This panel closes the right side of a 400 A tap-off box, where the outgoing cables leave. Dimensions run forward from the outside of the back and up from the underside of the box.

- The floor and roof sheets, 1.2 mm thick, leave 397.6 mm between them. Their side edges stop 0.6 mm short of the box's outer side face. The back is also 1.2 mm, with a 1.5 mm inside bend.
- At the front, 278 mm forward, floor and roof step in 18 mm and run on to 292 mm as a sealing edge; this side must continue that profile.
- Two cable openings, 66 x 168 mm, centred 52 forward and 186 up, and 140 forward and 241 up. A non-magnetic frame, 94 x 226 mm round each centre, covers them outside.
- Each opening passes two of the four single cores of a 400 A AC circuit; the panel must not heat.
- Indoor use, water jets. 2,000 a year.

The heating decides the cut-outs. Two cores of a four-core circuit do not cancel, so a closed steel edge round either opening would carry flux and warm up. I cut a slit 60 mm high through the 22 mm web between the openings. One steel edge then runs round all four cores, whose currents add up to zero. The frame outside covers the slit.

The panel is 1.2 mm DC01, laser cut, with gutter and lip folded on the brake to continue the profile of floor and roof. It fits between those sheets and stands 0.6 mm proud of their edges, which gives the corner weld a step to fill. The two rear corners are rounded to 1.5 mm to sit in the bend of the back. The front corners are mitred with 0.14 mm across the seam, which is 0.2 mm measured upright. White powder follows welding.

The model, in OpenSCAD:

```openscad
// Right end. A slit joins the two openings, so that one steel edge runs round all the cores.
// x is measured from the middle of the box, y from the outside of the back and z from the underside; forward is -y.

$fn = 96;

WIDTH = 700;
HEIGHT = 400;
DEPTH = 278;
FACE = 300;
SHEET = 1.2;  // thickness
BEND = 1.5;   // inside radius
SEAM = 0.2;
GUTTER = 18;
FOAM = 10;
SQUEEZE = 0.35;
INSIDE = WIDTH / 2 - SHEET;
DOOR_IN = FACE - SHEET;
LIP = DOOR_IN - FOAM * (1 - SQUEEZE);
KNOB_Z = 241;
LANE = 55;
LANES = [for (k = [-2 : 1]) KNOB_Z + k * LANE];
BLOCK_Z = (LANES[0] + LANES[1] + LANES[2] + LANES[3]) / 4;
FLANGES = [[-52, LANES[1]], [-140, LANES[2]]];
OPENING = [66, 168];
SLIT = 60;
eps = 0.01;

function arc(c, r, from, to, n = 24) =
    [for (i = [0 : n]) let (a = from + (to - from) * i / n) c + r * [cos(a), sin(a)]];

// Section of the sheet: lip, gutter and wall, with bends of inside radius BEND.
module section() {
    x = WIDTH / 2;
    outer = BEND + SHEET;
    lip_bend = [x - GUTTER + BEND, -DEPTH - BEND];
    wall_bend = [x - outer, -DEPTH + outer];
    polygon(concat(
        [[x - GUTTER, -LIP]],
        arc(lip_bend, BEND, 180, 90),
        arc(wall_bend, outer, -90, 0),
        [[x, -SHEET], [x - SHEET, -SHEET]],
        arc(wall_bend, BEND, 0, -90),
        arc(lip_bend, outer, 90, 180),
        [[x - GUTTER - SHEET, -LIP]]
    ));
}

module top_and_bottom() {
    children();
    translate([0, 0, HEIGHT]) mirror([0, 0, 1]) children();
}

module windows(size, radius, places, reach = 12) {
    for (p = places)
        translate([INSIDE - reach, p[0], p[1]])
            rotate([90, 0, 90])
                linear_extrude(2 * reach)
                    offset(r = radius)
                        square([size[0] - 2 * radius, size[1] - 2 * radius], center = true);
}

// Cuts a front corner; the outline is measured inward from the corner.
module mitre(outline) {
    translate([0, -(DEPTH - SHEET - BEND), 0])
        rotate([90, 0, 0])
            linear_extrude(FACE - DEPTH)
                polygon([for (p = outline) [WIDTH / 2 - p[0], p[1]]]);
}

// Rounds a rear corner of the wall.
module rear_corner() {
    c = SHEET + BEND;
    translate([INSIDE - 1, 0, 0])
        rotate([90, 0, 90])
            linear_extrude(SHEET + 2)
                difference() {
                    translate([-c, SHEET - eps]) square(BEND + eps);
                    translate([-c, c]) circle(BEND);
                }
}

// The right end without holes. It stands half a sheet proud of the shell, for the corner weld.
module end_panel() {
    edge = SHEET + BEND;
    root = GUTTER - BEND;
    difference() {
        translate([0, 0, SHEET]) linear_extrude(HEIGHT - 2 * SHEET) section();
        top_and_bottom() {
            rear_corner();
            mitre([
                [-eps, 0], [-eps, edge + SEAM], [edge, edge + SEAM], [root, root + SEAM],
                [root, GUTTER + SHEET], [2 * GUTTER, GUTTER + SHEET], [2 * GUTTER, 0]
            ]);
        }
    }
}

aft = FLANGES[0];
fore = FLANGES[1];

difference() {
    end_panel();
    windows(OPENING, 8, FLANGES);
    windows([aft[0] - fore[0], SLIT], 8, [[(aft[0] + fore[0]) / 2, BLOCK_Z]]);
}
```
